One phase of a motor winding has four coils in parallel, and this conductor links them to the phase's lead: 24 A continuous, 72 A for seconds. It lies in a circular plastic groove between radii 70.1 and 72.9 mm, 3 mm deep. From 80° to 100° the groove and its resin are broken to let the motor's power plug in, and no copper may cross that gap. The lead arrives at 112°, and the 1.15 mm coil wires come up through the groove's floor at 119°, 209°, 299° and 29°, centred on radius 71.0. All five are welded on from above, clear of the groove's walls. Resin is then cast over everything to 9 mm above the floor and must cover all live metal by at least 1 mm. The yearly need is 3,000.

A strip standing on edge suits a narrow groove. It is cut flat from 0.91 mm copper sheet by laser and rolled, so it needs no press tool and wastes far less sheet than a ring cut whole.

The strip is 4 mm high: 24 A / 3.64 mm² = 6.6 A/mm², and 20 A/mm² at the peak. Its inner face lies at radius 71.6 mm, so each coil wire comes up against it.

Five tabs, 3 mm wide, mark the five wires. They rise to 7.5 mm, which is 4.5 mm above the groove's walls for the welding electrodes and 1.5 mm below the top of the resin. The lead's tab is the narrowest place, at 24 / 2.73 = 8.8 A/mm² over a few millimetres.

The ring starts at the lead's tab and ends at the last coil's, about 279° on, so no copper runs where no current flows, and none crosses the plug's gap.

CAD program (build123d, mm):

```python
"""Bus ring U, with z = 0 on the groove's floor.

It is drawn from +x anticlockwise, seen from above; turned on by 110.8 degrees, its first tab stands at the lead's 112.
"""

from math import degrees
from build123d import *

def spread(count, first=0):
    return [first + 360 * k / count for k in range(count)]


TEETH = 12
TOOTH_ANGLES = spread(TEETH, 15)
BUS_PITCH = 4
STRIP_T = 0.91
STRIP_H = 4
TAB_W = 3
TAB_H = 7.5
CHANNEL_R = {name: 59.5 + k * BUS_PITCH for k, name in enumerate(("star", "W", "V", "U"))}
STRIP_R = {name: r + 0.1 for name, r in CHANNEL_R.items()}  # the inner face, on which the coils' tails lie
TAIL_ANGLES = {"star": TOOTH_ANGLES, **{phase: [a + aside for a in TOOTH_ANGLES[k::3]] for k, (phase, aside) in enumerate((("U", 14), ("V", 10), ("W", -10)))}}
FIRST_TAB = {"star": TOOTH_ANGLES[3], "U": 112, "V": 117.5, "W": 124}  # on a phase ring it takes the lead


def outline(points, plane=Plane.XY):
    """A polygon; a third number rounds that corner."""
    with BuildSketch() as sketch:
        Polygon(*[p[:2] for p in points], align=None)
        for x, y, radius in (p for p in points if len(p) > 2):
            fillet(sketch.vertices().sort_by_distance((x, y, 0))[0], radius)
    return plane * sketch.sketch


def half_section(points):
    """The (radius, z) section of a round piece."""
    return outline(points, Plane.XZ)


def ring_tabs(name):
    """Where a ring's tabs begin and end, in degrees from its start."""
    wide = degrees(TAB_W / STRIP_R[name])
    return [(a, a + wide) for a in sorted({(angle - FIRST_TAB[name]) % 360 for angle in (FIRST_TAB[name], *TAIL_ANGLES[name])})]


name = "U"

r, tabs = STRIP_R[name], ring_tabs(name)
section = lambda height: half_section([(r, 0), (r + STRIP_T, 0), (r + STRIP_T, height), (r, height)])
with BuildPart() as hoop:
    revolve(section(STRIP_H), Axis.Z, tabs[-1][1])
    for start, end in tabs:
        revolve(section(TAB_H).rotate(Axis.Z, start), Axis.Z, end - start)

result = hoop.part
```
